The left hand of a greeting robot only gestures and holds a leaflet, 0.2 kg. Its fingers are separate parts, pinned on in a fixed curl.

Datum: the wrist centre, at the forearm cover's end; x forward, y outward, z up. Below the wrist everything is then turned 12° about z from the positions given here, bringing the back of the hand forward.
- It is held between two forearm plates, inner faces 34 mm apart, with 3.4 mm holes at z = 10 and 24. It passes a 34.6 x 20.6 mm opening in the cover.
- Four finger roots at y = 14, z = -93, and x = 37.5, 16.5, -4.5 and -25.5, all on one 3 mm pin.
- Thumb root at (50, -3, -33), splayed 14°, on its own 3 mm pin.
- Each finger has a fork with an 8.6 mm gap and room for a lug of 8 mm radius.
- The arm yields to a push of about 12 N at the hand, fore or aft. 60 a year.

A hollow, tapering palm with four finger lugs in line and a thumb lug at another angle can't be moulded simply, and 60 a year suits printing anyway: PA12, painted.

The body is a shell of 1.8 mm that widens from the wrist to the knuckles. A solid tang, 34 x 20 mm and 32 long, rises into the forearm and fills the space between its plates. A 10 mm bore down the tang lets loose powder out of the hollow palm, and still leaves 12 mm of material on each side for the 9 mm deep screw pilots. Where the tang meets the palm the wall is four times as thick, 7.2 mm, because the hand's load passes there.

Each lug is 8 mm wide, which leaves 0.3 mm either side in the finger's fork. The pin holes are printed at 2.92 mm, a little small, so that they can be reamed to a press fit. The four finger lugs share one line, so one long pin holds them all.

The model, in build123d:

```python
"""Palm left. The origin is the wrist centre, but x runs backward and y inward: half a turn about z from the brief's axes.
The right palm is built first, with y outward, and then mirrored."""

import functools
import math
from build123d import *

LEFT, RIGHT = -1, 1
SIDES = (LEFT, RIGHT)
UP = (Align.CENTER, Align.CENTER, Align.MIN)
DOWN = (Align.CENTER, Align.CENTER, Align.MAX)
PRINT_WALL = 1.8  # printed covers
PILOT = 2.3  # for 2.9 thread-forming screws
FOREARM = 222
SERVO = (34, 44, 58)
TANG_SCREW_Z = (-198, -212)
PALM = [(-1, -25, 24, -14, 14), (-25, -37, 29, -13, 18), (-55, -46, 34, -6, 23), (-84, -49, 37, 3, 25)]
FINGER_R = 8
FINGER_LUG = 8
FINGER_PIN = 3
FINGER_X = (-37.5, -16.5, 4.5, 25.5)
KNUCKLE_AT = (14, -93)
THUMB_AT = (-50, -3, -33)
THUMB_SPLAY = 14
HAND_YAW = 12  # the back of the hand is turned a little forward


def rounded(corners):
    """A flat face through corners (x, y, z, radius)."""
    face = Face(Wire.make_polygon([corner[:3] for corner in corners]))
    for *point, radius in corners:
        if radius:
            face = face.fillet_2d(radius, [face.vertices().sort_by_distance(point)[0]])
    return face


def facing(point, way, x_dir=None):
    """A place at a point, with its z along way."""
    return Location(Plane(point, x_dir=x_dir, z_dir=way))


def polar(radius, degrees):
    return radius * math.cos(math.radians(degrees)), radius * math.sin(math.radians(degrees))


def turned(side):
    """The left of a pair is the right one turned about."""
    return Rot(0, 0, 0 if side == RIGHT else 180)


def bore(places, d, depth):
    """Holes in the part that is being built, each going in against the z of its place."""
    with Locations(*places):
        Cylinder(d / 2, depth, align=DOWN, mode=Mode.SUBTRACT)


def within(frames, places):
    """Each of the places in each of the frames."""
    return [frame * place for frame in frames for place in places]


def across_x(points, x):
    """Places at points (y, z) on two faces that look along x, away from each other."""
    return [facing((end * x, end * y, z), (end, 0, 0), (0, 1, 0)) for end in SIDES for y, z in points]


TANG = (SERVO[0], 20, 32)
TANG_SCREWS = across_x([(0, z) for z in TANG_SCREW_Z], SERVO[0] / 2)
PIN_HOLE = FINGER_PIN - 0.08


def finger_roots(side):
    """The root joints of the four fingers and the thumb, in the wrist's frame."""
    flip = turned(side)
    x, y, z = THUMB_AT
    thumb = Pos(x, side * y, z) * Rot(-side * THUMB_SPLAY, 0, 0) * Rot(0, 0, -90)
    return within([Rot(0, 0, side * HAND_YAW)], [Pos(x, side * KNUCKLE_AT[0], KNUCKLE_AT[1]) * flip for x in FINGER_X] + [thumb])


def palm(inset):
    """The wall under the tang is four times as thick as the others."""
    rows = [(PALM[0][0] - 4 * inset, *PALM[0][1:]), *PALM[1:-1], (PALM[-1][0] + inset, *PALM[-1][1:])]
    corners = lambda z, x0, x1, y0, y1: [(x, y, z, 8 - inset) for x, y in ((x0 + inset, y0 + inset), (x1 - inset, y0 + inset), (x1 - inset, y1 - inset), (x0 + inset, y1 - inset))]
    return Solid.make_loft([rounded(corners(*row)).outer_wire() for row in rows]).rotate(Axis.Z, HAND_YAW)


@functools.cache
def make_palm_right():
    roots = finger_roots(RIGHT)
    with BuildPart() as hand:
        add(palm(0))
        with Locations((0, 0, PALM[0][0])):  # tang
            Box(TANG[0], TANG[1], TANG[2], align=UP)
        for root, stem in zip(roots, [(0, 12)] * 4 + [polar(20, 20)]):  # lugs for the digits
            with BuildSketch(Plane(root * Location(Plane.YZ))):
                SlotCenterPoint((stem[0] / 2, stem[1] / 2), (0, 0), 2 * FINGER_R - 1)
            extrude(amount=FINGER_LUG / 2, both=True)
        add(palm(PRINT_WALL), mode=Mode.SUBTRACT)
        bore([Pos(0, 0, TANG[2])], 10, TANG[2] + 12)  # lets the powder out
        bore(within([Pos(0, 0, FOREARM)], TANG_SCREWS), PILOT, 9)
        bore([root * facing((FINGER_LUG / 2, 0, 0), (1, 0, 0)) for root in roots], PIN_HOLE, FINGER_LUG)
    return hand.part


with BuildPart() as hand:
    add(make_palm_right())
    mirror(about=Plane.XZ, mode=Mode.REPLACE)

result = hand.part
```
